A pair of posts holds the filament of an ion source and feeds it 20 A. Each plugs onto a fixed rod and pulls off by hand.

Heights are from the top of the rod's collar, where the post rests.
- Rod: 3.8 mm in diameter up to +4 mm, a ramp to +5 mm, then 3.45 mm up to +20 mm.
- Earthed front plate: top at +25 mm, hole 9 mm. The plate is lifted off over the post.
- Filament: a hook of 0.5 mm wire, 3.1 mm inside, clamped at +28 mm under a 0.5 mm washer and a 2.4 mm M3 nut.
- The nut is tightened with the post in place; no torque may reach the rod.
- Pull-off force: 5 to 20 N cold.
- 700 to 820 °C, vacuum and plasma.
- 300 needed yearly.

The lower end must grip like a spring at over 700 °C, where stainless goes soft, so the post is cold-drawn nickel alloy 625, turned from hexagon bar.

A 3.5 mm bore, 21 mm deep, takes the whole rod. Two crossed slits, 0.5 mm wide and 16 mm long, make four fingers with 0.8 mm walls. The rod's 3.8 mm land spreads each by 0.15 mm, with about 8 N. At a friction of 0.3 a new post pulls off with 4 x 8 x 0.3 = 10 N.

That grip does not last. On a lever of 12 mm, the 8 N load each finger's root with about 400 MPa, and at 820 °C alloy 625 bears only about 100 MPa for 1000 hours. The fingers creep open, and the cold pull-off sinks to 3 N or less, short of the 5 N needed. Stouter fingers are no cure: 100 MPa breaks the alloy in those 1000 hours, so a finger held at a fixed spread relaxes well below that. Molybdenum would stay springy, but in oxygen plasma its oxide evaporates at this heat.

So the service instructions have the fingers pinched back to a 3.5 mm bore at every filament change, and the post replaced if it then pulls off with less than 5 N. This restores the grip, but does not keep it through a long hot run. There the 5 N stay unmet, and no sure cure was found on the rod as given. The lead engineer has to choose: accept the weaker grip between filament changes, or have the rod changed too, for a catch that carries no load while it is hot.

The body is 5.1 mm across, nearly 2 mm clear of the plate's hole. Its top 2.5 mm is a hexagon, 5.5 mm across flats, for a spanner that takes the nut's torque. The corners measure 6.35 mm, so the plate lifts over them.

Above +28 mm stands a 4 mm M3 stud for wire, washer and nut, 3.4 mm in all. Its first 0.9 mm is relieved to 2.3 mm, so the hook lies clear of the thread.

CAD program (OpenSCAD, mm):

```openscad
// Cathode post.

$fn = 96;

EDGE = 0.3;
LEAD_IN = 0.5;
BRACKET_H = 18;
BODY_H = 76.2;
POLE_T = 4.7;
RING_T = 3;
LARGE_GAP = 0.5;
GAP = 2;
POLE_GAP = 1.3;
ANODE_H = 12;
REFLECTOR_T = 2;
COVER_T = 1;
FLOOR_T = 5;
POST_BORE = 3.5;  // in service, the fingers are pinched back to this at every filament change
POST_DEPTH = 21;
POST_D = 5.1;
POST_SLIT = 16;
SLIT_W = 0.5;
COLLAR_H = 3.5;
POST_AF = 5.5;
POST_HEX = 2.5;
POST_PROUD = 3;
POST_STUD = 4;
RELIEF_D = 2.3;
RELIEF_W = 0.9;
Z_BACK = BRACKET_H;
Z_TOP = Z_BACK + BODY_H;
Z_ANODE = Z_TOP - POLE_T - POLE_GAP - ANODE_H;
Z_REFLECTOR = Z_ANODE - GAP - REFLECTOR_T;
Z_COVER = Z_REFLECTOR - GAP - COVER_T;
Z_FLOOR = Z_COVER - FLOOR_T;
Z_LARGE = Z_FLOOR - LARGE_GAP - RING_T;
Z_POST = Z_LARGE + RING_T + GAP + COLLAR_H;
Z_HOOK = Z_TOP + POST_PROUD;
POST_L = Z_HOOK - Z_POST;
eps = 0.01;

// The room of a blind hole with its drill point, from z = 0 downward.
module drilled(d, depth) {
    rotate_extrude()
        polygon([[0, eps], [0, -depth - 0.3 * d], [d / 2, -depth], [d / 2, eps]]);
}

module hexagon(flats, height) {
    cylinder(r = flats / 2 / cos(30), h = height, $fn = 6);
}

// A round stud of diameter d, with a chamfer at its upper end.
module stud(d, height, chamfer) {
    rotate_extrude()
        polygon([[0, 0], [d / 2, 0], [d / 2, height - chamfer],
                 [d / 2 - chamfer, height], [0, height]]);
}

// Bores the lower end of the piece, and slits it into four fingers.
module spring_fingers(bore, depth, length) {
    difference() {
        children();
        rotate([180, 0, 0])
            drilled(bore, depth);
        translate([0, 0, -eps])
            cylinder(r1 = bore / 2 + EDGE + eps, r2 = bore / 2 - eps, h = EDGE + 2 * eps);
        for (a = [0, 90])
            rotate([0, 0, a])
                translate([-bore, -SLIT_W / 2, -eps])
                    cube([2 * bore, SLIT_W, length + eps]);
    }
}

module post() {
    spring_fingers(POST_BORE, POST_DEPTH, POST_SLIT)
        union() {
            cylinder(d = POST_D, h = POST_L - eps);
            translate([0, 0, POST_L - POST_HEX])
                hexagon(POST_AF, POST_HEX);
            translate([0, 0, POST_L - eps])
                cylinder(d = RELIEF_D, h = RELIEF_W + 2 * eps);
            translate([0, 0, POST_L + RELIEF_W])
                stud(3, POST_STUD - RELIEF_W, LEAD_IN);
        }
}

post();
```
